A cart frame has two uprights at each end, 30 mm square, with their centres 328 mm apart. I need the member that ties such a pair together across their outer faces. There are two at each end, so four per cart and 800 a year, all alike.

A 1 mm sheet panel lies flat against its outer face and starts to curve away 164 mm from mid-span. Through that panel, M6 screws come in at mid-height. At the upper position they are 45 and 115 mm either side of mid-span, and hold a push rail. At the lower position there are only the two at 115 mm, which hold the panel. The worst load is 500 N down on the rail's corner, 218 mm from mid-span and 17 mm out from the member's face. The frame is welded and powder coated.

The rail's corner overhangs the screws, so the outer one is pushed down with 500 × (218 - 45) / 70 = 1,240 N and the inner one pulled up with 740 N. Between the uprights that bends the member with about 29 N m. A 30 x 30 x 2 mm square tube has a section modulus of about 1,800 mm³ and sees 16 N/mm², so ordinary S235 tube, sawn square, is plenty.

Length is 326 mm. That ends 1 mm short of the panel's curve on each side and still laps each upright by 14 mm for welding.

A 2 mm wall holds only two turns of an M6 thread. The four holes are therefore 9 mm, for rivet nuts, with a small countersink so that the nuts' heads let the panel lie flat.

CAD program (build123d, mm):

```python
"""Cross tube, standing on end: z runs along it from one end, so mid-span is at z = 163, and its outer face is y = 15."""

from collections import namedtuple
from functools import cache
from build123d import *

TUBE = 30
TUBE_WALL = 2
TUBE_CORNER = 4
CROSS_LENGTH = 326
RAIL_SCREWS_X = (45, 115)
RIVET_NUTS = {4: (6, 10, 4), 6: (9, 14, 5)}  # with small countersunk heads: hole, length as set, and how much of it is plain
Holes = namedtuple("Holes", "at along d depth blind pitch reamed sink", defaults=(False, 0, False, None))


def for_rivet_nuts(at, along, size, depth):
    return Holes(at, along, RIVET_NUTS[size][0], depth, sink=(RIVET_NUTS[size][0] + 1, 0))


def drilled(holes):
    """The drill that starts these holes, and how deep it goes at full size."""
    d = round((holes.d - holes.pitch - 0.2 * holes.reamed) * 20) / 20
    return d, holes.depth + holes.blind * (1.7 * holes.pitch + 0.6 * holes.reamed)


def drill(*sets):
    """Cuts sets of holes from the part being built; blind ones end in the drill's point."""
    for holes in sets:
        d, depth = drilled(holes)
        r, mouth = holes.d / 2, [(holes.d / 2, -1)]
        if holes.sink:
            wide, deep = holes.sink[0] / 2, holes.sink[1]
            mouth = [(wide, -1), (wide, deep), (r, deep or wide - r)]
        end = [(d / 2, holes.depth), (d / 2, depth), (0, depth + 0.3 * d)] if holes.blind else [(0, holes.depth)]
        line = list(dict.fromkeys([(0, -1), *mouth, (r, holes.depth), *end]))
        cutter = Solid.revolve(Face(Wire.make_polygon([(x, 0, z) for x, z in line])), 360, Axis.Z)
        add([cutter.moved(Plane(at, z_dir=holes.along).location) for at in holes.at], mode=Mode.SUBTRACT)


def plan(size, x=0, y=0, z=0):
    """A rectangle with round corners (wide, long, corner), lying level."""
    with BuildSketch(Plane.XY.offset(z)) as sketch:
        with Locations((x, y)):
            RectangleRounded(*size)
    return sketch.sketch


def box_tube(length, *holes):
    with BuildPart() as tube:
        extrude(plan((TUBE, TUBE, TUBE_CORNER)), length)
        extrude(plan((TUBE - 2 * TUBE_WALL, TUBE - 2 * TUBE_WALL, TUBE_CORNER - TUBE_WALL)), length, mode=Mode.SUBTRACT)
        drill(*holes)
    return tube.part


RAIL_SCREWS = [side * x for side in (-1, 1) for x in RAIL_SCREWS_X]


def cross_tube_holes():
    return [for_rivet_nuts([(0, TUBE / 2, CROSS_LENGTH / 2 + x) for x in RAIL_SCREWS], (0, -1, 0), 6, TUBE_WALL + 0.5)]


@cache
def make_cross_tube():
    return box_tube(CROSS_LENGTH, *cross_tube_holes())


result = make_cross_tube()
```
